- A bundle of hair-thin enamelled wires leaves the top of a small underwater robot. This part marks the bundle, so that it can be seen and picked up with tweezers.
- The bundle is 0.4 mm across. Each wire is only 0.1 mm thick and must not be nicked or sharply bent.
- The free straight run of the bundle is about 7 mm long.
- It goes on last, when both ends of the wires are already connected.
- It must stay put in fresh water, and add no more than a few milligrams.
- Five are needed a year.

Both wire ends are fixed by then, so nothing can be threaded on. A strip of adhesive tape is wrapped round the bundle from the side and stuck to itself.

The tape is yellow polyester, 0.05 mm thick, cut by laser and folded by hand. The flag is 5.5 mm long, which fits the straight run. Its loop has an inside radius of 0.2 mm, so it lies on the bundle without crushing it.

The halves close together about 0.45 mm below the bundle's axis and hang to 2 mm. That gives a stuck width of some 1.5 mm, enough to hold and a clear tab for tweezers. The tape wraps well beyond half a turn before the halves meet, so the bundle is gripped by the adhesive over some 260°, nearly three quarters of the way round.

Its volume is under 2 mm³, so it weighs about 2 mg.

The model, in build123d:

```python
"""Tether flag."""

import math
from build123d import *

FILM = 0.05  # polyester of the tapes
BUNDLE_D = 0.4
FLAG_W = 2
FLAG_L = 5.5
FLAG_GLUE = 0.02  # between the halves of a flag
TETHER_FLAG = (FLAG_L, BUNDLE_D / 2)


def flag_neck(radius):
    """The angle by which a flag wraps its wire beyond half a turn, and how far below the wire its halves then meet."""
    middle = radius + FILM / 2
    angle = math.acos((FILM + FLAG_GLUE) / (2 * middle))
    return math.degrees(angle), 2 * middle * math.sin(angle)


def flag(length, radius):
    """Tape wrapped round a wire on the X axis and stuck to itself below it."""
    middle, (angle, drop) = radius + FILM / 2, flag_neck(radius)
    with BuildPart() as tape:
        with BuildSketch(Plane.YZ):
            with BuildLine():
                back = Line((middle, -FLAG_W), (middle, 0))
                loop = JernArc(back @ 1, back % 1, middle, 180 + angle)
                neck = JernArc(loop @ 1, loop % 1, middle, -angle)
                PolarLine(neck @ 1, FLAG_W - drop, -90)
            trace(line_width=FILM)
        extrude(amount=length)
    return tape.part


result = flag(*TETHER_FLAG)
```
